Water filters, valves and a drain trap stand in the base of a wafer washer, and this tray, with a flat sheet closing each end, must catch what they leak, up to 4 L/min for at least 4 minutes while a sensor raises the alarm. It lies on two end sills 965 mm apart, against two posts whose M5 threads are 68 mm above the sills and 25 mm back from the sills' inner edges; 330 mm from the posts begins a lengthwise sill at the same level, and a pump pan starts at 365 mm. The trap, 60 mm wide and 800 mm long, stands inside, a drain pipe leaves over the far side with its underside 90 mm above the sills, and a sensor cable crosses that side 105 mm along from the near thread. Fittings weigh about 10 kg; 40 trays are needed a year.

Volume and the drain pipe set the shape. The tray is a trough of 1.5 mm stainless 304, 341 mm wide, 83 mm high and 1,042 mm long, which passes 7 mm under the pipe. Filled to 60 mm, below its screw holes, it holds 338 × 1,042 × 60 mm = 21 L, less 3 L for the trap. That is 4.5 minutes at 4 L/min.

Stainless sheet stands in water without a coating that could chip. The blank is laser-cut and needs only two folds, as the ends are separate sheets welded on.

The width lets the floor's edge lap 11 mm over the lengthwise sill. Between the end sills the side at the posts acts as a beam: with 28 kg of water and fittings it takes half, 137 N, or 137 × 965/8/1,720 = 10 MPa.

Two 5.5 mm holes near the rim take the M5 screws into the posts. A third, 9 mm below the opposite rim, takes a cable tie for the sensor's cable.

The model, in FreeCAD:

```python
"""Leak tray, drawn in its place in the machine.

The end sills' tops lie at z = 162 and their inner edges at y = 100 and 1065; the posts' faces lie at x = 105.
"""

import FreeCAD as App
import Part
from FreeCAD import Vector

X = Vector(1, 0, 0)
SHEET = 1.5
TIMBER = (250, 62, 112)
SILL_H = 50
SILL_Z = TIMBER[2]
FLOOR_Z = SILL_Z + SILL_H
TRAY_X0, TRAY_X1, TRAY_Y0, TRAY_Y1, TRAY_Z = 105, 446, 60, 1105, 245
TIE_HOLE = 5.5
TIE_SPAN = 12
CLEARANCE = {3: 3.4, 4: 4.5, 5: 5.5, 6: 6.6, 8: 9}


def rounded_block(x0, x1, y0, y1, z0, z1, radius):
    """A block whose two bottom edges along Y are rounded."""
    block = Part.makeBox(x1 - x0, y1 - y0, z1 - z0, Vector(x0, y0, z0))
    edges = [e for e in block.Edges if e.BoundBox.ZMax < z0 + 0.1 and e.BoundBox.YLength > 1]
    return block.makeFillet(radius, edges)


def hole(d, start, way):
    """A cutter through the sheet from a point on its face, running past both sides."""
    return Part.makeCylinder(d / 2, 3 * SHEET, start - way * SHEET, way)


TRAY_TIE = Vector(TRAY_X1, 180, TRAY_Z - 3)
TRAY_SCREWS = [Vector(TRAY_X0 + SHEET, y, TRAY_Z - 15) for y in (TRAY_Y0 + 15, TRAY_Y1 - 15)]

# Sheet bent to an inside radius of its own thickness
outside = rounded_block(TRAY_X0, TRAY_X1, TRAY_Y0 + SHEET, TRAY_Y1 - SHEET, FLOOR_Z, TRAY_Z, 2 * SHEET)
inside = rounded_block(TRAY_X0 + SHEET, TRAY_X1 - SHEET, TRAY_Y0, TRAY_Y1, FLOOR_Z + SHEET, TRAY_Z + 1, SHEET)
tray = outside.cut(inside)

# Beside an edge, one hole will do for a cable tie
tray = tray.cut(hole(TIE_HOLE, TRAY_TIE - Vector(0, 0, TIE_SPAN / 2), -X))

# Clearance holes for the screws
for point in TRAY_SCREWS:
    tray = tray.cut(hole(CLEARANCE[5], point, -X))

result = tray
Part.show(result)
```
